We need the front cover of a small racing drone, 20,000 a year. It shields the camera and electronics in crashes and slides on from the nose. From the rotor centre at ground level (y aft, z up), the chassis is 40.6 mm wide and starts at y -100.6. Arm sockets stand out to x ±23 over y -100.8 to -56.8, z 22.4 to 34.1. A 2.4 GHz aerial ends at y -126, z 30 and must not be screened. The camera, 16 mm wide, is lowered in from above, tilts, and turns on 3 mm pins at y -47.5, z 41.5 that end at x ±22. An antenna lead is coupled by hand at y -22. The antenna's rubber sleeve, with an 8.4 mm waist and a 1.2 mm groove, stands at y 7. A screw post ends at z 6.9 at y -63. The deck's top is at z 55 from y 22 aft. Side panels reach x ±22 from y -11 aft; their top edge climbs from z 45 at y 0 to z 54 at y 17. Bolts with 5 mm heads at x ±13, y -92.3 and -65.3 are changed from below.

The aerial rules out metal or carbon, and crashes call for toughness, so this is a PC-ABS moulding with a 1.4 mm skin. The nose runs on to y -130 to cover the aerial's tip.

The sides are slotted from the rear edge to pass the arm sockets, so the canopy slides straight on, and the mould's core draws out the same way. One slot in the roof, 17 mm wide and 59 mm long, lets the camera in and swing, and gives fingers a way to the antenna coupling.

A cheek 2 mm thick stands along each side of the slot to shield the camera's lens. A bare roof would leave it open: tilted up 15°, the camera stands 13 mm out of the roof with its whole front face, and 15 mm at 25°, where it reaches z 64. The cheeks start at y -73, rise to z 66 and keep over 1.5 mm ahead of the camera's front at every tilt. Above z 56 their front edges lean back, which leaves the lens a view 120° wide; upright edges would cut it to 95° at 25°. At 15°, a branch under 21 mm thick can still reach the lens between them. The core that draws upward out of the slot forms the cheeks too, so above the roof it is wider than the slot.

The camera's pins also hold the canopy, through 3.2 mm holes in its sides. One screw in the chin draws a flat pad against the post. Two ribs under the roof rest on the deck, so a knock on the tail goes into the body. The antenna hole is 8.2 mm and the skin is thicker than the sleeve's groove, so the rubber grips both ways. Four 5.6 mm holes in the chin pass the arm bolts' heads.

CAD program (CadQuery, mm):

```python
"""Canopy."""

import math
import cadquery as cq

ROTOR_Y = 81
WALL, SKIN = 1.6, 1.4
LOW_DRAFT = 0.6
PLAY = 0.15
CLEAR = {2: 2.3, 2.2: 2.5, 2.5: 2.9}
ARM_BOTTOM = 24
ARM_EDGE = 2.4
TONGUE = {-1: (-18, 22.5), 1: (-27, 17)}  # leading and trailing edge of the front and the rear root
BOLT_X = 13
BOLT_SPAN = 27
PAN_Z = ARM_BOTTOM - WALL
FLOOR_TOP, WALL_TOP = 34.1, 53.6
WELL_D = 5
CHIN_SCREW, CHIN_SEAT, CHIN_PAD = (0, -63), 5.4, 6.9
DECK_TOP = WALL_TOP + SKIN
DECK = [(-20.2, 22, 12), (20.2, 22, 12), (20.2, 129, 2), (-20.2, 129, 2)]
CANOPY = [
    (-130, 4, 30.4, 31.2, 32), (-129, 8.5, 28, 31.2, 33.7), (-126, 13, 24.8, 30.8, 35.3), (-119, 17.5, 20, 30, 37.2), (-110, 20.4, 15.2, 29, 39.2),
    (-100, 21.9, 11.2, 28, 41.3), (-85, 22.15, 7.2, 28, 44.5), (-70, 22.35, 5, 28, 47.7), (-50, 22.6, 3.8, 28, 51.1), (-20, 22.95, 3.3, 28, 55.1),
    (10, 23.3, 2.9, 28, 57.9), (44, 23.7, 2.5, 28, 59.9),
]
CROWN, SHOULDER, SIDE_LEAN, CHIN_FULLNESS = 2, 4.5, 1.5, 0.85
CANOPY_EDGE = [(-46, 34.9), (-31, 44.6), (-11, 51.7), (5, 53.9)]
CHIN_END = [(-53, 21.6), (-47, 2)]
CANOPY_TAIL = [(24, -8), (20.9, 8), (18.6, 19), (15.5, 28), (10, 36), (0, 40.5)]
ACCESS_D = 5.6  # holes in the chin under the front arm bolts
ROOF_RIB = (9.5, -10, 30, 1.4)  # x, from, to, thickness at the tail
CAMERA_SLOT = [(-8.5, -72.2, 4), (8.5, -72.2, 4), (8.5, -13, 8), (-8.5, -13, 8)]
CHEEK_X, CHEEK_T = 10, 1.8  # middle, thickness at the top
CHEEK = [(44, -73.2, -48), (56, -73, -50), (66, -65, -53)]  # level, from, to; the front edge leans back out of the lens's view
PIVOT_Y = -47.5
PIVOT_Z = 41.5
PIVOT_SEAT_X = 21.9
AXLE_D = 3
ANTENNA_Y = 7
SLEEVE_WAIST_D = 8.4


def tan(degrees):
    return math.tan(math.radians(degrees))


def box_outline(workplane, u0, u1, v0, v1):
    return workplane.polyline([(u0, v0), (u1, v0), (u1, v1), (u0, v1)]).close().val()


def loft(wires, ruled=False):
    return cq.Workplane(obj=cq.Solid.makeLoft(wires, ruled))


def socket_y(end):
    """The middle of the front (-1) or rear (1) arm sockets."""
    return end * ROTOR_Y + sum(TONGUE[end]) / 2


def bolts(end):
    return [(side * BOLT_X, socket_y(end) + k * BOLT_SPAN / 2) for side in (1, -1) for k in (1, -1)]


def canopy_row(y):
    """Half width, bottom, widest line and top at y, on curves through the rows that never overshoot them."""
    rates = [[(v - u) / (b[0] - a[0]) for u, v in zip(a, b)] for a, b in zip(CANOPY, CANOPY[1:])]
    slopes = [rates[0], *([2 * p * q / (p + q) if p * q > 0 else 0 for p, q in zip(a, b)] for a, b in zip(rates, rates[1:])), rates[-1]]
    k = min(sum(row[0] <= y for row in CANOPY[1:]), len(CANOPY) - 2)
    step = CANOPY[k + 1][0] - CANOPY[k][0]
    t = (y - CANOPY[k][0]) / step
    return [(1 + 2 * t) * (1 - t) ** 2 * a + t * (1 - t) ** 2 * step * p + t * t * (3 - 2 * t) * b + t * t * (t - 1) * step * q
            for a, b, p, q in zip(CANOPY[k], CANOPY[k + 1], slopes[k], slopes[k + 1])][1:]


def canopy_section(y, wall):
    """Crowned top, round shoulders, nearly upright sides and a full chin; with a wall, the room inside."""
    ahead = [(canopy_row(y - wall * math.sin(a)), wall * math.cos(a)) for a in (k * math.pi / 24 for k in range(12))]
    half, top = (min(row[i] - depth for row, depth in ahead) for i in (0, 3))
    bottom, middle = max(row[1] + depth for row, depth in ahead), canopy_row(y)[2]
    ease = math.tanh((top - middle) / 9)
    crown, shoulder = CROWN * ease - wall / 8, (SHOULDER - wall * 0.75) * ease
    eave = top - crown
    corner, brow = (half - (eave - middle) * tan(SIDE_LEAN), eave), 1 - shoulder / half
    side = (half - (eave - shoulder - middle) * tan(SIDE_LEAN), eave - shoulder)
    roof = (corner[0] * brow, eave + 2 * crown * (1 - brow) / (2 - brow))
    shoulder_curve = [roof, corner, side]
    chin_curve = [(half, middle), (half, middle + (bottom - middle) * CHIN_FULLNESS), (half * CHIN_FULLNESS, bottom), (0, bottom)]
    return (
        cq.Workplane("XZ", origin=(0, y, 0))
        .bezier(shoulder_curve)
        .lineTo(half, middle)
        .bezier(chin_curve)
        .bezier([(-x, z) for x, z in reversed(chin_curve)])
        .lineTo(-side[0], side[1])
        .bezier([(-x, z) for x, z in reversed(shoulder_curve)])
        .bezier([(-roof[0], roof[1]), (0, 2 * top - roof[1]), roof])
        .close()
        .val()
    )


def canopy_body(wall=0):
    start, stop = CANOPY[0][0] + wall * 1.15, CANOPY[-1][0] - 1 + wall
    return loft([canopy_section(start + (stop - start) * (k / 27) ** 2, wall) for k in range(28)])


def canopy_trim():
    """All that lies behind the canopy's rear edge, with the slots for the front sockets."""
    nose, radius = -ROTOR_Y + TONGUE[-1][0] - PLAY - WALL - 0.3, ARM_EDGE + SKIN + 0.2
    edge = (
        cq.Workplane("YZ")
        .spline(CANOPY_EDGE)
        .lineTo(90, CANOPY_EDGE[-1][1] + 1)
        .lineTo(90, -40)
        .lineTo(CHIN_END[1][0], -40)
        .lineTo(*CHIN_END[1])
        .lineTo(*CHIN_END[0])
        .lineTo(nose, PAN_Z - 0.2)
        .lineTo(nose, FLOOR_TOP + 0.2)
        .close()
        .extrude(70, both=True)
        .edges("|X").edges("<Y")
        .fillet(radius)
    )
    tail = (
        cq.Workplane("XY", origin=(0, 0, 45))
        .spline(CANOPY_TAIL + [(-x, y) for x, y in CANOPY_TAIL[-2::-1]])
        .lineTo(-70, CANOPY_TAIL[0][1])
        .lineTo(-70, 90)
        .lineTo(70, 90)
        .lineTo(70, CANOPY_TAIL[0][1])
        .close()
        .extrude(60)
    )
    return edge.union(tail)


def canopy_openings():
    """What the side cores take out: from above, from below, and from the left and the right."""
    slot = (
        cq.Sketch()
        .polygon([(x, y) for x, y, _ in CAMERA_SLOT + CAMERA_SLOT[:1]])
        .vertices("<Y").fillet(CAMERA_SLOT[0][2])
        .reset()
        .vertices(">Y").fillet(CAMERA_SLOT[2][2])
        .reset()
    )
    above = [
        cq.Workplane("XY", origin=(0, 0, 60)).placeSketch(slot).extrude(43 - 60, taper=LOW_DRAFT),
        cq.Workplane("XY", origin=(0, ANTENNA_Y, 54)).circle((SLEEVE_WAIST_D - 0.2) / 2).extrude(6),
    ]
    chin = cq.Workplane("XY", origin=(*CHIN_SCREW, 3))
    below = [
        chin.circle(WELL_D / 2).extrude(CHIN_SEAT - 3, taper=2),
        cq.Workplane("XY", origin=(*CHIN_SCREW, 3)).circle((CLEAR[2.2] + 0.2) / 2).extrude(CHIN_PAD + 1 - 3),
        cq.Workplane("XY", origin=(0, 0, 2)).pushPoints(bolts(-1)).circle(ACCESS_D / 2).extrude(14),
    ]
    left = [
        cq.Workplane("YZ", origin=(-24, PIVOT_Y, PIVOT_Z)).circle(4.6 / 2).extrude(24 - PIVOT_SEAT_X, taper=2),
        cq.Workplane("YZ", origin=(-24, PIVOT_Y, PIVOT_Z)).circle((AXLE_D + 0.2) / 2).extrude(24 - 19.5),
    ]
    right = [core.mirror("YZ") for core in left]
    return [*above, *below, *left, *right]


def chin_pad():
    """The flat inside the chin that its screw draws against the chassis post."""
    return loft([
        box_outline(cq.Workplane("XZ", origin=(0, y, 0)), -half, half,
                    canopy_row(y)[1] + 0.8, CHIN_PAD + (CHIN_SCREW[1] + 2.4 - y) * tan(LOW_DRAFT) - 0.05)
        for y, half in ((CHIN_SCREW[1] - 13, 4.2), (CHIN_SCREW[1] + 3.6, 3.8))
    ], ruled=True)


def lens_cheeks():
    """The two cheeks beside the slot that shield the camera's front, with their roots in the body before it is hollowed."""
    sections = []
    for level, start, stop in CHEEK:
        half = CHEEK_T / 2 + (CHEEK[-1][0] - level) * tan(LOW_DRAFT)
        sections.append(box_outline(cq.Workplane("XY", origin=(0, 0, level)), CHEEK_X - half, CHEEK_X + half, start, stop))
    return loft(sections, ruled=True).mirror("YZ", union=True)


def roof_ribs():
    """The two ribs by which the canopy's tail rests on the deck."""
    x, start, stop, thickness = ROOF_RIB
    sections = []
    for y in (start, stop):
        half = thickness / 2 + (stop - y) * tan(LOW_DRAFT)
        sections.append(box_outline(cq.Workplane("XZ", origin=(0, y, 0)), x - half, x + half,
                                    DECK_TOP + 0.05 + (y - DECK[0][1]) * tan(LOW_DRAFT), canopy_row(y)[3] - 0.9))
    return loft(sections, ruled=True).mirror("YZ", union=True)


canopy = (
    canopy_body()
    .union(lens_cheeks())
    .cut(canopy_body(SKIN))
    .cut(canopy_trim())
    .union(chin_pad())
    .union(roof_ribs())
)
for opening in canopy_openings():
    canopy = canopy.cut(opening)

result = canopy
```
